Where a robot's forearm turns in its elbow, the gap round the turning hub must be closed against dust and splashes. This ring holds the seal.

1. The elbow has a seat of Ø165 H7, 12 mm deep, with twelve M5 threads on a 156 mm circle, the first at 15°. The ring must not stand out of the seat.
2. The hub in the middle has a running surface of Ø120. It turns at up to 250°/s.
3. The seal is a bought lip seal, 120 × 140 × 8, pressed into the ring from behind.
4. A flange of Ø135 turns 1 mm in front of the elbow's face.
5. The reducer behind goes in first, so the ring must come off from the front.
6. The front is in sight. IP54; 400 a year.

The ring carries no load beyond its seal, so light 6061 aluminium is enough. It is turned from tube, which wastes little metal on so large a hole, then drilled in a jig and painted on its front only. A coat of 0.06 mm on the outside would add 0.12 mm to the diameter and jam the ring in its seat, and the seal's seat must stay bare too.

It is 12 mm thick and fills the seat flush. Its outside is Ø164.9, a slip fit that still centres the seal on the hub. That play lets splashes in behind the ring, where the elbow's opening of Ø147.5 leaves only 1.5 mm of metal inside each screw hole, so the back is set in a thin bead of flange sealant, led round the screws. The seal's seat is Ø140 and 9 mm deep from the back, with a 30° lead-in so that the seal's edge is not shaved as it goes in. A 3 mm lip in front stops the seal and shields it. The lip's bore of Ø123 clears the hub by 1.5 mm all round.

Twelve 5.5 mm holes match the elbow's threads. On that circle only 1.7 mm of metal is left outside each hole, which is acceptable because the seat's wall backs it. The screw heads stay clear of the Ø135 flange.

The model, in FreeCAD:

```python
"""Seal ring of J4, the axis that the forearm turns on. Its back, which lies on the seat's floor, is z = 0, and its front is z = 12."""

import math
import FreeCAD as App
import Part
from FreeCAD import Vector

LEAD = 0.5  # lead-in chamfer of seats and pilots
SEAL_LEAD = 1
SEAL_ANGLE = 30
SEAL_SLOPE = math.tan(math.radians(SEAL_ANGLE))
CLEARANCE = {3: 3.4, 4: 4.5, 5: 5.5, 6: 6.6, 8: 9, 10: 11}
UP = Vector(0, 0, 1)


def polar(r, angle):
    return r * math.cos(math.radians(angle)), r * math.sin(math.radians(angle))


def circle_of(centre, pcd, count, start=0):
    """Points on a bolt circle."""
    return [centre + Vector(*polar(pcd / 2, start + 360 * k / count), 0) for k in range(count)]


ROLL_SEAL = (120, 140, 8)
J4_RING_DEPTH = 12
J4_RING_D, J4_RING_PCD = 165, 156
SEALED_PLAY = 0.1  # on the rings that carry lip seals
SEAL_RING_HOLES = circle_of(Vector(0, 0, J4_RING_DEPTH), J4_RING_PCD, 12, 15)


def lathe_section(*corners):
    """Corners (diameter, z), or (diameter, z, chamfer), as points on the XZ plane with the chamfers cut."""
    points, section = [Vector(c[0] / 2, 0, c[1]) for c in corners], []
    for before, p, after, c in zip(points[-1:] + points, points, points[1:] + points[:1], corners):
        section += [p + (q - p).normalize() * c[2] for q in (before, after)] if len(c) > 2 else [p]
    return section


def seal_mouth(d, z):
    """The two corners of a lip seal's lead-in, at the lower end of its seat."""
    return (d, z + SEAL_LEAD), (d + 2 * SEAL_LEAD * SEAL_SLOPE, z)


SEAL_RING_SECTION = lathe_section(
    *seal_mouth(ROLL_SEAL[1], 0),
    (J4_RING_D - SEALED_PLAY, 0, LEAD),
    (J4_RING_D - SEALED_PLAY, J4_RING_DEPTH, LEAD),
    (ROLL_SEAL[0] + 3, J4_RING_DEPTH, LEAD),
    (ROLL_SEAL[0] + 3, ROLL_SEAL[2] + 1),
    (ROLL_SEAL[1], ROLL_SEAL[2] + 1),
)

profile = Part.Face(Part.makePolygon(SEAL_RING_SECTION + SEAL_RING_SECTION[:1]))
ring = profile.revolve(Vector(0, 0, 0), UP, 360)
ring = ring.cut([Part.makeCylinder(CLEARANCE[5] / 2, J4_RING_DEPTH, p, UP * -1) for p in SEAL_RING_HOLES])

result = ring
Part.show(result)
```
